The left front foot of a life-size replica beetle hangs from the shin and touches the bench, while a spur on the shin carries the weight.

- Datum: ankle axis = z, foot along x.
- The shin's fork has a 1.1 mm slot and a 0.47 mm pin that must turn freely in the foot. The shin ends 0.9 mm past the axis.
- A 0.1 mm cord, 0.2 mm wide, turns the foot at 0.6 mm radius through 70°, with 0.11 mN m.
- About 12 mm from axis to the end of the last joint, five-jointed in looks, with a pair of claws. The tip rests 2 to 3 mm inward (+z) of the straight line.
- The foot need not flex or grip.
- 50 a year, used indoors.

Nothing here has to bend, so five joints and two claws become one stiff resin print, made with the claws up. Real joints at this size would add pins and cords for a foot that bears no weight.

The hub is 0.9 mm thick and runs with 0.1 mm on each side in the slot. A groove at 0.6 mm radius takes the cord, and an eye through the hub lets it be glued. The pin's hole is drilled to 0.5 mm, for 0.03 mm of play. A neck 1 mm across, flattened to the hub's 0.9 mm, leads to the first bead, which starts 1.2 mm from the axis and so clears the shin's end.

Four short beads and a long fifth run out to 11.9 mm, tapering slightly from a 0.54 mm radius. The line curves 2.4 mm inward and 0.6 mm up at the tip, most of it near the end. At the claws the cord's torque gives about 0.11 mN m / 12 mm = 9 mN, enough to touch the bench but not to hold on.

The model, in build123d:

```python
"""Fore tarsus."""

import math
from functools import cache
from types import SimpleNamespace as Sizes
from build123d import *

GLUE = 0.03
PIN_HOLE = 0.7
FINE = Sizes(pin="Fine pin", tongue=0.9, slot=1.1, wide=2.3, hole=0.5, seat=0.4, beyond=0.3)  # the forks of knees, ankles, antennae and neck
FLANGE = 0.15
GROOVE = 0.35
TENDON_EYE = 0.4
FINE_DRUM = Sizes(tendon="Fine tendon", r=0.6, neck=1.0, eye=0.75)
SMALL_DRUM = Sizes(tendon="Tendon", r=1.05, neck=1.4, eye=1.0)
HIP_DRUM = Sizes(tendon="Hip tendon", r=1.45, neck=1.6, eye=1.4)
SHORT_MUSCLE = Sizes(  # its bundles lie in two pockets of the coxa, and its cap stands on the coxa's end on two feet, open to the air. 3.5% of strain in the hip's range
    name="Short muscle", drum=HIP_DRUM, start=2.9, anchor=6.5, lane=0.8, wire=0.14, coil=0.5, abreast=2, layers=3, ohms=6.0, mount="cap", speed=60, grams=0.029)
FORE_MUSCLE = Sizes(**vars(SHORT_MUSCLE) | dict(name="Fore hip muscle", drum=SMALL_DRUM))  # the same stroke on a smaller drum, for the foreleg's longer lift
FOOT_ROOT, FOOT_JOINTS, FOOT_BEND = 1.2, (0, 0.14, 0.3, 0.46, 0.62, 1), 2.5  # where the beads begin; their ends, as shares of the rest; the power by which a foot bends toward its tip
FOOT_BEAD, CLAW_BEAD = [(0, 0.74), (0.45, 0.9), (0.82, 1)], [(0, 0.68), (0.22, 0.7), (0.45, 0.8), (0.68, 1), (0.88, 1.15), (1, 0.9)]  # along a bead, and of the foot's radius
CLAW, CLAW_SPLAY = [(-0.3, 0, 0.2), (0.3, -0.03, 0.23), (0.7, -0.28, 0.2), (0.85, -0.62, 0.16), (0.75, -0.95, 0.11)], (0.13, 0.36)  # beyond the tarsus: along, up, radius; aside at root and tip
LEGS = {
    "fore": Sizes(
        hip=(5.1, -9.5, 5.9), femur=11.2, tibia=19, tarsus=11.9, twist=-53, roll=-20, ankle_twist=70, foot_r=(0.54, 0.48),
        swing_mid=-5, lift=(-65, 25), lifter=FORE_MUSCLE, ankle_top=65, muscle_turn=42, knee_lean=-8,  # at the top of its lift the femur lies against the prothorax, and the stretched foot stands above the back
        pose={1: (-8, 15, 88, 37), -1: (-11, 16, 88, 32)}, bend={1: (-0.6, 2.4, 0.15), -1: (-0.1, 0.25, 0.42)},
        femur_rows=[(1.0, -0.6, 0.8, -0.6, 0.7), (2.2, -0.65, 1.35, -0.7, 0.85), (3.7, -0.62, 2.5, -0.7, 1.1), (6.2, -0.92, 2.9, -0.75, 1.5), (8.4, -1.25, 2.65, -1.15, 1.5),
                    (10.2, -1.65, 1.9, -1.15, 1.35), (11.2, -1.15, 1.2, -1.1, 1.15), (12.3, -1.05, 1.05, -1.05, 1.05)],
        tibia_rows=[(0.7, 0.4, 1.4, -0.15, 0.7), (2.1, 0.1, 1.8, -0.4, 0.8), (3.3, -0.55, 2.15, -0.6, 0.85), (6.4, -0.95, 2.85, -0.75, 0.95), (9.6, -0.9, 2.35, -0.75, 1.0), (12, -0.95, 2.2, -0.75, 1.1),
                    (14.3, -0.98, 1.25, -0.75, 1.15), (16, -0.98, 0.98, -0.75, 1.15), (17.8, -1.2, 1.2, -0.8, 1.1), (19, -1.12, 1.12, -0.85, 0.9), (19.9, -1.1, 1.1, -0.85, 0.85)],
        thorns=[
            ((6.0, 1.9, 0.1), (8.1, 3.8, -0.2), 6.0), ((11.2, 1.5, 0.1), (12.2, 3.9, -0.3), 4.0), ((16.8, 0.6, 0.1), (18.4, 3.6, -0.4), 3.6),
            ((5.0, -0.45, 0.1), (5.8, -1.45, 0), 2.0), ((6.4, -0.55, 0.1), (7.1, -1.6, 0), 1.6), ((7.7, -0.55, 0.1), (8.7, -2.3, 0), 2.6), ((10.3, -0.5, 0.1), (11.4, -2.7, 0), 3.4),
            ((13.2, -0.55, 0.1), (14.2, -3.1, 0), 3.4), ((15, -0.6, 0.1), (15.5, -1.7, 0.2), 1.5), ((17.4, -0.65, 0.1), (18.1, -2.9, 0.2), 2.8)],
        spurs=[((18.2, -1.0, 0), (20.5, -2.4, 0.1), 1.3)]),
    "mid": Sizes(
        hip=(5.6, 4.6, 3.1), femur=13.6, tibia=11.6, tarsus=9.3, twist=-73, roll=58, ankle_twist=58, foot_r=(0.5, 0.46),
        swing_mid=21, lift=(-53, 12), lifter=SHORT_MUSCLE, ankle_top=65, muscle_turn=0, knee_lean=0,
        pose={1: (50, -11, 80, 25), -1: (-7, -9, 70, 24)}, bend={1: (4.8, 0, 0), -1: (-1.4, 0.4, 0)},
        femur_rows=[(1.0, -0.75, 0.75, -0.6, 0.65), (3, -1.25, 1.2, -0.65, 0.85), (5.8, -1.7, 1.7, -0.65, 1.15), (8.4, -1.75, 1.75, -0.7, 1.2), (10.8, -1.68, 1.68, -1.15, 1.18),
                    (12.4, -1.3, 1.3, -1.12, 1.12), (13.6, -1.05, 1.05, -1.1, 1.1), (14.7, -1, 1, -1.05, 1.05)],
        tibia_rows=[(0.7, 0, 1.0, -1.2, -0.3), (2.6, -0.4, 1.25, -1.25, 0.3), (5, -0.6, 1.6, -1.1, 0.95), (7, -0.65, 1.65, -1.05, 1.0), (9, -0.7, 1.2, -1.0, 1.0), (11.6, -0.85, 0.9, -1.12, 1.12), (12.5, -0.85, 0.85, -1.1, 1.1)],
        thorns=[((6.6, 1.1, -0.2), (7.9, 2.2, -0.4), 2.4)],
        spurs=[((10.4, -0.2, 0.85), (12, -1.5, 1.0), 0.9), ((11, 0.3, -0.85), (13, 0.9, -1.0), 0.8)]),
    "hind": Sizes(
        hip=(5.6, 16.8, 3.3), femur=13.8, tibia=15, tarsus=14.4, twist=10, roll=-40, ankle_twist=-40, foot_r=(0.64, 0.42),
        swing_mid=42, lift=(-48, 17), lifter=SHORT_MUSCLE, ankle_top=60, muscle_turn=0, knee_lean=0,
        pose={1: (31, 15, 0, -8), -1: (74, 4, 12, -4)}, bend={1: (0.6, 0, 0), -1: (0.6, 0, 0)},
        femur_rows=[(1.0, -0.75, 0.75, -0.6, 0.65), (3, -1.4, 1.2, -0.65, 0.85), (6, -1.8, 1.7, -0.65, 1.15), (8.6, -1.8, 1.8, -0.7, 1.2), (11, -1.68, 1.68, -1.15, 1.18),
                    (12.6, -1.3, 1.3, -1.12, 1.12), (13.8, -1.05, 1.05, -1.1, 1.1), (14.9, -1, 1, -1.05, 1.05)],
        tibia_rows=[(0.7, -0.5, 0.95, -0.3, 1.1), (2.8, -0.65, 0.9, -0.5, 1.15), (6, -0.6, 1.05, -0.85, 1.05), (9, -0.6, 1.25, -1.0, 1.0), (13.2, -0.65, 1.5, -1.05, 1.05), (15, -0.85, 1.1, -1.12, 1.12), (15.9, -0.85, 0.9, -1.1, 1.1)],
        thorns=[],
        spurs=[((14.6, 0.4, -0.85), (17.2, 3.8, -0.9), 0.8), ((14.4, -0.2, -0.85), (16.6, -0.7, -1.1), 0.8)]),
}
UP = (Align.CENTER, Align.CENTER, Align.MIN)
CUT = Mode.SUBTRACT


def strand(rows, ruled=False):
    """A round rod through rows (x, y, z, radius)."""
    spots = [Vector(r[:3]) for r in rows]
    ways = [spots[min(k + 1, len(spots) - 1)] - spots[max(k - 1, 0)] for k in range(len(spots))]
    return Solid.make_loft([Wire.make_circle(r[3], Plane(p, x_dir=w.cross(Vector(0, 0, 1)), z_dir=w)) for r, p, w in zip(rows, spots, ways)], ruled)


def rod(a, b, d):
    a, b = Vector(a), Vector(b)
    return Solid.make_cylinder(d / 2, (b - a).length, Plane(a, z_dir=b - a))


def frame(at, x, z):
    z = Vector(z).normalized()
    return Location(Plane(at, x_dir=Vector(x) - z * Vector(x).dot(z), z_dir=z))


def pin_hole(length=3.0, d=PIN_HOLE):
    return rod((0, 0, -length / 2), (0, 0, length / 2), d)


def eye_frame(drum):
    """The middle of a drum's eye, Z along it."""
    return frame((drum.eye, 0, 0), (1, 0, 0), (0, 1, 0))


def groove(drum):
    """The tendon's way round a drum, and its eye toward +X."""
    with BuildPart() as way_round:
        Cylinder(drum.r + FLANGE + GLUE, GROOVE)
        Cylinder(drum.r, GROOVE, mode=CUT)
        add(eye_frame(drum) * pin_hole(drum.neck + 1, TENDON_EYE))
    return way_round.part


def stalk(length):
    """A fine drum's blank on a round neck."""
    with BuildPart() as part:
        Cylinder(FINE_DRUM.neck / 2, length, rotation=(0, 90, 0), align=UP)
        chamfer(part.edges().sort_by(Axis.X)[-1], FLANGE)
        Cylinder(length + FLANGE, FINE.tongue, mode=Mode.INTERSECT)
        Cylinder(FINE_DRUM.r + FLANGE, FINE.tongue)
    return part.part


@cache
def tarsus(kind, side=1):
    """Four short beads, a long fifth and two claws, in one stiff piece that is bent as that foot lies"""
    leg = LEGS[kind]
    (down, inward, bow), (stout, slim) = leg.bend[side], leg.foot_r
    line = lambda s: Vector(FOOT_ROOT + (leg.tarsus - FOOT_ROOT) * s, -down * s ** FOOT_BEND, inward * s ** FOOT_BEND - bow * math.sin(math.pi * s ** FOOT_BEND))
    rings = [(a + (b - a) * t, f) for a, b in zip(FOOT_JOINTS, FOOT_JOINTS[1:]) for t, f in (CLAW_BEAD if b == 1 else FOOT_BEAD)]
    tip, (near, far) = Location(Plane(line(1), x_dir=(ahead := line(1) - line(0.95)), z_dir=ahead.cross(Vector(0, 1, 0)))), CLAW_SPLAY
    with BuildPart() as foot:
        add(stalk(FOOT_ROOT + 0.3))
        add(strand([(*line(s), (stout + (slim - stout) * s) * f) for s, f in rings], ruled=True))
        for k in (1, -1):
            add(tip * strand([(x, y, k * (near + (far - near) * i / (len(CLAW) - 1)), r) for i, (x, y, r) in enumerate(CLAW)]))
        add([pin_hole(d=FINE.hole), groove(FINE_DRUM)], mode=CUT)
    return foot.part


result = tarsus('fore')
```
